Coupling half for a small gear motor that turns a ball screw. The screw has its own bearings, and the motor must be able to pull straight out, together with the 5 mm plate that it is screwed to. Heights are from the motor's mounting face.

- Motor shaft: 3 mm, 11 mm long, with a flat 1.2 mm from its centre from height 5 to the end.
- Two screw heads stand up to height 7, 5 mm from the axis.
- Facing nut on the screw: 8.5 mm across, lower face at 11.3. A slot 2.7 mm wide and 1.6 mm deep runs right across that face, its mouth chamfered 0.3 mm.
- Torque 37 mN m, both ways.
- No thrust or side load may reach the motor.
- The halves must find each other when pushed together slightly out of line.
- 90 a year.

The torque is tiny: 37 mN m over an 8 mm tongue is under 5 N at each end. What matters is fit, so the dog is turned and reamed from free-cutting 303 stainless, and the tongue is then milled.

The body is 8.5 mm across and 2.6 mm long. With the 1.1 mm plate of a loose disc on top, that fills the space between screw heads and nut, with 0.3 mm left at each end. A 3 mm bore fits the shaft, and an M2 set screw bears on its flat. The screw sits under one end of the tongue, with 0.6 mm of metal below its hole.

The disc is there for the side load. With a tongue that runs straight in the nut's slot, any offset between the two axes leaves one end of the tongue bearing alone, and 37 mN m at 4.1 mm then pushes the motor's shaft sideways with about 9 N. So the dog's tongue, 2.4 mm wide and 1 mm high, turns the disc, which can slide along it. The disc's own tongue, square to the dog's, slides in the nut's slot. Both ends of each tongue then bear, with the axes up to 0.3 mm apart.

The disc is a piece of its own, and is asked of the nut's designer, one for each dog. It is phosphor bronze, which runs well on stainless steel: a plate 8.5 mm across and 1.1 mm thick, with a tongue on top 2.4 mm wide and 1.6 mm high. Square to that tongue, a slot 2.45 mm wide runs right across the plate and through its thickness, so the tongue joins the two halves. A recess in the middle, 3.6 mm across and 1.4 mm deep from below, clears the shaft's end. Nut and motor stay where the brief has them.

The disc's tongue has 0.3 mm of play in the width of the nut's slot and 0.3 mm above its top, so no thrust reaches the motor. With the disc's 0.05 mm of play on the dog, the cost is about 2.5° of free turn each way.

Some side load is left, where the brief allows none. The two ends of a tongue carry about 9 N together, and at a friction coefficient of 0.15 that gives 1.4 N along each slide. The two slides are at right angles, so the shaft feels about 1.9 N. The buyer must be asked whether the motor may take that much.

Whenever the halves are to be pushed together, the disc must first be set centrally on the dog in stiff grease. The shaft's end, standing in the recess, keeps it from sliding more than 0.3 mm along the dog's tongue.

Chamfers of 0.5 mm on the disc's tongue, with those of the nut's slot, let the halves engage up to about 13° out of line, or about 9° if the disc sits 0.3 mm off centre. The dog's own tongue enters the disc by hand, so 0.15 mm is enough there.

The part in build123d (millimetres):

```python
"""Drive dog. Z = 0 is its underside, 7.3 mm above the motor's mounting face; the tongue points up, into the loose disc that turns the nut."""

from build123d import *

EDGE_BREAK = 0.2
SHAFT_D = 3
DOG_D = 8.5
DOG_BODY = 2.6  # leaves room for the disc's 1.1 plate below the nut
TONGUE_WIDTH = 2.4
TONGUE_HIGH = 1
TONGUE_LEAD_IN = 0.15
SET_SCREW_H = 1.6  # the tongue's end gives the thread metal above


def facing(point, direction):
    """A place whose Z points along direction: the mouth of a hole, or the seat of a screw."""
    return Plane(point, z_dir=direction).location


SET_SCREW_HOLE = facing((DOG_D / 2, 0, SET_SCREW_H), (1, 0, 0))
ON, UNDER = (Align.CENTER, Align.CENTER, Align.MIN), (Align.CENTER, Align.CENTER, Align.MAX)


def bore(d, depth):
    Cylinder(d / 2, depth, align=UNDER, mode=Mode.SUBTRACT)


flank, top = TONGUE_WIDTH / 2, DOG_BODY + TONGUE_HIGH
with BuildPart() as dog:
    Cylinder(DOG_D / 2, top, align=ON)
    chamfer(dog.edges().filter_by(GeomType.CIRCLE), EDGE_BREAK)
    Hole(SHAFT_D / 2)
    with BuildSketch(Plane.YZ):
        Polygon((flank, DOG_BODY), (DOG_D, DOG_BODY), (DOG_D, top), (flank - TONGUE_LEAD_IN, top), (flank, top - TONGUE_LEAD_IN), align=None)
        mirror(about=Plane.YZ)
    extrude(amount=DOG_D, both=True, mode=Mode.SUBTRACT)
    with Locations(SET_SCREW_HOLE):
        bore(2, DOG_D / 2)

result = dog.part
```
